Bottom plate of a bench machine's base. It carries 3.3 kg of electrics and the mains earth. Datum: plate centre, x right, y rearward, mm.
- Side ledges above it: M4 threads at x ±189, y ±70 and ±205.
- Room: 396 x 508, less 30 mm round feet at (±205, ±238).
- Screwed from below: supply, M4, x −130/20, y −181/−131; computer, M4, x 78.5/153.5, y 171.5/246.5; board posts, M3, x −165/−75, y −40/100.
- Fitted from above, M4 flanges: drivers x 76/119/162, y −51/61; relay x 72, y −178/−134; fuse blocks x 112/157, y −190/−122; filter x −70, y 174/236; earth bar x −130, y 172/244; earth terminal (−170, 238).
- Air for a 38 m³/h fan enters at the front.
- 500 a year.

The plate is mostly a hole pattern that has to conduct, so it is laser-cut from 3 mm DC01 and zinc plated. Paint would insulate the earth terminal. It measures 395 x 507 mm, which leaves 0.5 mm on every side.

The feet reach inside that outline, so each corner is cut away, 8.5 mm in and 35.5 mm along, 1 mm clear of the foot at the side.

Units that are fitted from above get 17 holes of 4 mm for pressed-in M4 studs. Nobody then has to hold a screw from below while placing a driver. The supply, computer and board posts have threads of their own and get clearance holes of 4.5 and 3.4 mm.

Air enters through 21 slots of 24 x 4 mm near the front edge, about 1900 mm² in all. At 38 m³/h that is 5.4 m/s.

The model, in CadQuery:

```python
"""Floor."""

import cadquery as cq

CLEAR = {3: 3.4, 4: 4.5, 5: 5.5, 6: 6.6}
STUD_D = 4
BASE_W = 454
BASE_L = 508
SOLE_W = 29
FLOOR_T, FLOOR_SCREWS, FLOOR_SCREW_IN = 3, (-205, -70, 70, 205), 38
FEET_AT, FOOT_IN = (-238, 238), 22
HALF = BASE_W / 2
SUPPLY_AT, PC_AT, BOARD_AT, RELAY_AT, FILTER_AT = (-55, -156), (116, 209), (-120, 30), (72, -156), (-70, 205)
EARTH_AT = (-170, 238)
EARTH_BAR_AT = (-130, 208)
EARTH_BAR_HOLES = 72
DRIVE_FUSES_AT = (112, -156)
FUSES_AT = (157, -156)
FUSE_HOLES = 68
DRIVERS_AT = [(76, 5), (119, 5), (162, 5)]
DRIVER_HOLES = 112
PC_HOLES = (75, 75)
RELAY_HOLES = 44
FILTER_HOLES = 62
BOARD_HOLES = (140, 90)
POWER_SUPPLY_ENCLOSED_HOLES = [[-75.0, -25.0], [-75.0, 25.0], [75.0, -25.0], [75.0, 25.0]]  # threaded holes in the base, x and y
RUBBER_FOOT_STUD_D = 30  # diameter at the product


def corners(wide, deep, x=0, y=0):
    return [(x + i * wide / 2, y + k * deep / 2) for i in (-1, 1) for k in (-1, 1)]


def flange_holes(*units):
    return [(x, y + k * span / 2) for (x, y), span in units for k in (-1, 1)]


SUPPLY_SCREWS, PC_SCREWS = [(SUPPLY_AT[0] + x, SUPPLY_AT[1] + y) for x, y in POWER_SUPPLY_ENCLOSED_HOLES], corners(*PC_HOLES, *PC_AT)
UNIT_STUDS = flange_holes(*[(at, DRIVER_HOLES) for at in DRIVERS_AT], (RELAY_AT, RELAY_HOLES), (FILTER_AT, FILTER_HOLES), (DRIVE_FUSES_AT, FUSE_HOLES), (FUSES_AT, FUSE_HOLES))
EARTH_BAR_STUDS = flange_holes((EARTH_BAR_AT, EARTH_BAR_HOLES))
STUD_SPOTS, POST_SPOTS = UNIT_STUDS + EARTH_BAR_STUDS + [EARTH_AT], corners(*BOARD_HOLES[::-1], *BOARD_AT)
FLOOR_HOLES = [(k * (HALF - FLOOR_SCREW_IN), u) for k in (-1, 1) for u in FLOOR_SCREWS]
FEET = [(k * (HALF - FOOT_IN), u) for k in (-1, 1) for u in FEET_AT]

floor = cq.Workplane("XY").rect(2 * (HALF - SOLE_W) - 1, BASE_L - 1).extrude(FLOOR_T)

foot_notches = (
    cq.Workplane("XY")
    .pushPoints(FEET)
    .rect(RUBBER_FOOT_STUD_D + 2, RUBBER_FOOT_STUD_D + 10)
    .extrude(FLOOR_T)
    .edges("|Z")
    .fillet(3)
)
floor = floor.cut(foot_notches)

# cooling air comes in here
air_slots = (
    cq.Workplane("XY", origin=(0, 24 - BASE_L / 2, 0))
    .rarray(14, 1, 21, 1)
    .slot2D(24, 4, 90)
    .extrude(FLOOR_T)
)
floor = floor.cut(air_slots)

for d, spots in ((CLEAR[4], FLOOR_HOLES + SUPPLY_SCREWS + PC_SCREWS), (STUD_D, STUD_SPOTS), (CLEAR[3], POST_SPOTS)):
    floor = floor.cut(cq.Workplane("XY").pushPoints(spots).circle(d / 2).extrude(FLOOR_T))

result = floor
```
